A tracked carrier's control electronics, about 2 kg, need a shelf above the battery, 50 a year. In mm across, rearward and up from the vehicle's datum, it stands on four rubber mounts with M4 studs at (±164, 40) and (±164, 431), tops at 386. Battery handles reach 411, with leads above them. Posts' inner faces stand at ±179, and frame bolts at (±166, 90) and (±166, 360) need a socket from above. It carries a computer at (0, 119), network switch (62, 240), radio (46, 305) and converter (-120, 396), screwed from below, two fan arches over the computer, held by M3 screws from below at (±104, 69) and (±104, 169), and circuit boards at (-44, 336) and (2, 415) on pressed-in 10 mm standoffs. The rear board's terminals face rearward at 450, their leads at height 507, and need guarding. Two bundles pass down in 40 mm grommets at (-104, 256) and (122, 350), and the terminals' leads pass through an oblong rubber grommet made for a 72 × 12 mm slot. It shakes, and lifts out fully wired.

One sheet of 2 mm 5052-H32 does it: light, and soft enough to fold. It is laser-cut and bent to a hat section, with no welding.

The legs raise the top to 495. That leaves 82 mm between the battery's handles and the shelf's underside for leads. The feet reach ±174, 5 mm inside the posts. Between the mounts the feet are cut away, so only four, each 36 mm long, remain and the frame bolts stay open from above. Three windows in each leg save mass and let air through.

At the rear the sheet turns up to 521, then rearward. This lip stiffens the free edge and shields the terminals from behind; a 72 × 12 mm slot lets their leads out at the right height.

Units get 4.5 mm holes for screws from below, the fan arches 3.4 mm ones. The standoffs' 4.2 mm holes are reamed, because a press fit needs a truer hole than the laser leaves.

The model, in build123d:

```python
"""Shelf. A hat section on rubber mounts, with a folded lip that stiffens it and guards the terminals."""

import math
from build123d import *

SIDES = (1, -1)  # left, right
CLEAR = {3: 3.4, 4: 4.5, 5: 5.5, 6: 6.6, 8: 9, 10: 11, 12: 13.5, 16: 17.5}  # ISO 273 medium
FOOT_Z = 371
WAIST_TOP = FOOT_Z
TIE_YS = (40, 431)
SHELF_T, SHELF_TOP, SHELF_HALF, SHELF_Y = 2, 495, 150, (22, 449)
SHELF_LIP_Y, SHELF_LIP_TOP, SHELF_LIP_END = 461, 521, 502
MOUNT_X = 164
MOUNT_H = 15
SHELF_FOOT_X = 174
SHELF_FOOT_L = 36
SHELF_FOOT_Z = WAIST_TOP + MOUNT_H
COMPUTER_Y = 119
COMPUTER_HOLES = (160, 70)
FAN_PLATE = (160, 106, 3)
ARCH_T, ARCH_LEG, ARCH_HALF = 6, 16, 112
ARCH_YS = [COMPUTER_Y + way * (FAN_PLATE[1] - ARCH_T) / 2 for way in (-1, 1)]
STANDOFF_HOLE = 4.2
BOARD_RIM = 5
CONTROL_BOARD, CONTROL_AT = (76, 70), (-44, 336)
POWER_BOARD, POWER_AT = (184, 70), (2, 415)
CONVERTER, CONVERTER_AT = (54, 122, 45), (-120, 396)
RADIO, RADIO_AT = (75, 55, 16), (46, 305)
SWITCH, SWITCH_AT = (80, 44, 14), (62, 240)


def grid(middle, across, along):
    """Four points round a middle."""
    return [(middle[0] + i * across / 2, middle[1] + j * along / 2) for i in (-1, 1) for j in (-1, 1)]


def outline(points):
    """A polygon; a third number rounds that corner."""
    turning = sum(a[0] * b[1] - b[0] * a[1] for a, b in zip(points, [*points[1:], points[0]]))
    with BuildSketch() as shape:
        Polygon(*[p[:2] for p in (points if turning > 0 else points[::-1])], align=None)
        for x, y, r in (p for p in points if len(p) == 3 and p[2]):
            fillet(shape.vertices().sort_by_distance((x, y, 0))[0], r)
    return shape.sketch


def beside(points, distance):
    """The line that runs at a distance to the left of a line through points."""
    ways = [(Vector(*b) - Vector(*a)).normalized() for a, b in zip(points, points[1:])]
    lefts = [Vector(-w.Y, w.X) for w in (ways[0], *ways, ways[-1])]
    return [tuple(Vector(*p) + (m + n) * (distance / (1 + m.dot(n))))[:2] for p, m, n in zip(points, lefts, lefts[1:])]


def folded(points, t):
    """Section of a sheet that lies left of the line through points, bent at an inside radius of one thickness."""
    other = beside(points, t)
    turns = [0, *(math.copysign(1, (b[0] - a[0]) * (c[1] - b[1]) - (b[1] - a[1]) * (c[0] - b[0])) for a, b, c in zip(points, points[1:], points[2:])), 0]
    radius = lambda turn: turn and (2 * t if turn > 0 else t)
    return outline([(*p, radius(k)) for p, k in zip(points, turns)] + [(*p, radius(-k)) for p, k in zip(other, turns)][::-1])


GROMMET_HOLE = 40
board_holes = lambda size, columns: [(x * (size[0] / 2 - BOARD_RIM), y * (size[1] / 2 - BOARD_RIM)) for x in columns for y in (-1, 1)]
CONTROL_HOLES, POWER_HOLES = board_holes(CONTROL_BOARD, (-1, 1)), board_holes(POWER_BOARD, (-1, 0, 1))
STANDOFFS = [(at[0] + x, at[1] + y) for at, holes in ((CONTROL_AT, CONTROL_HOLES), (POWER_AT, POWER_HOLES)) for x, y in holes]
unit_holes = lambda size: [(way * (size[0] / 2 - 10), way * (size[1] / 2 - 10)) for way in (-1, 1)]
UNIT_SCREWS = [*grid((0, COMPUTER_Y), *COMPUTER_HOLES), *((at[0] + x, at[1] + y) for size, at in ((CONVERTER, CONVERTER_AT), (RADIO, RADIO_AT), (SWITCH, SWITCH_AT)) for x, y in unit_holes(size))]
ARCH_FEET = [(side * (ARCH_HALF - ARCH_LEG / 2), y) for y in ARCH_YS for side in SIDES]
MOUNTS = [(side * MOUNT_X, y) for y in TIE_YS for side in SIDES]
SHELF_PORTS = ((-104, 256), (122, 350))  # cable ways
LIP_SLOT = (-49, 507.5, 72, 12)  # behind the terminal row: x, z, length, height

under, inner = SHELF_TOP - SHELF_T, SHELF_HALF - SHELF_T
with BuildPart() as shelf:
    hat = [(-SHELF_FOOT_X, SHELF_FOOT_Z), (-inner, SHELF_FOOT_Z), (-inner, under), (inner, under), (inner, SHELF_FOOT_Z), (SHELF_FOOT_X, SHELF_FOOT_Z)]
    extrude(Plane.XZ.offset(-SHELF_Y[0]) * folded(hat, SHELF_T), SHELF_Y[0] - SHELF_Y[1])
    lip = [(SHELF_Y[1], under), (SHELF_LIP_Y + SHELF_T, under), (SHELF_LIP_Y + SHELF_T, SHELF_LIP_TOP - SHELF_T), (SHELF_LIP_END, SHELF_LIP_TOP - SHELF_T)]
    extrude(Plane.YZ * folded(lip, SHELF_T), inner - SHELF_T, both=True)
    with BuildSketch(Plane.YZ):  # windows in the legs; four feet are left, and the frame bolts lie between them
        with Locations((sum(SHELF_Y) / 2, SHELF_FOOT_Z)):
            RectangleRounded(SHELF_Y[1] - SHELF_Y[0] - 2 * SHELF_FOOT_L, 10 * SHELF_T, SHELF_T)
        with Locations((sum(SHELF_Y) / 2, (SHELF_FOOT_Z + SHELF_TOP) / 2)):
            with GridLocations(130, 0, 3, 1):
                RectangleRounded(100, 60, 12)
    extrude(amount=SHELF_FOOT_X, both=True, mode=Mode.SUBTRACT)
    with BuildSketch(Plane.XZ.offset(-SHELF_LIP_Y)):
        with Locations(LIP_SLOT[:2]):
            SlotOverall(*LIP_SLOT[2:])
    extrude(amount=-SHELF_T, mode=Mode.SUBTRACT)
    for places, d in (([*MOUNTS, *UNIT_SCREWS], CLEAR[4]), (ARCH_FEET, CLEAR[3]), (STANDOFFS, STANDOFF_HOLE), (SHELF_PORTS, GROMMET_HOLE)):
        with Locations(*places):
            Hole(d / 2)

result = shelf.part
```
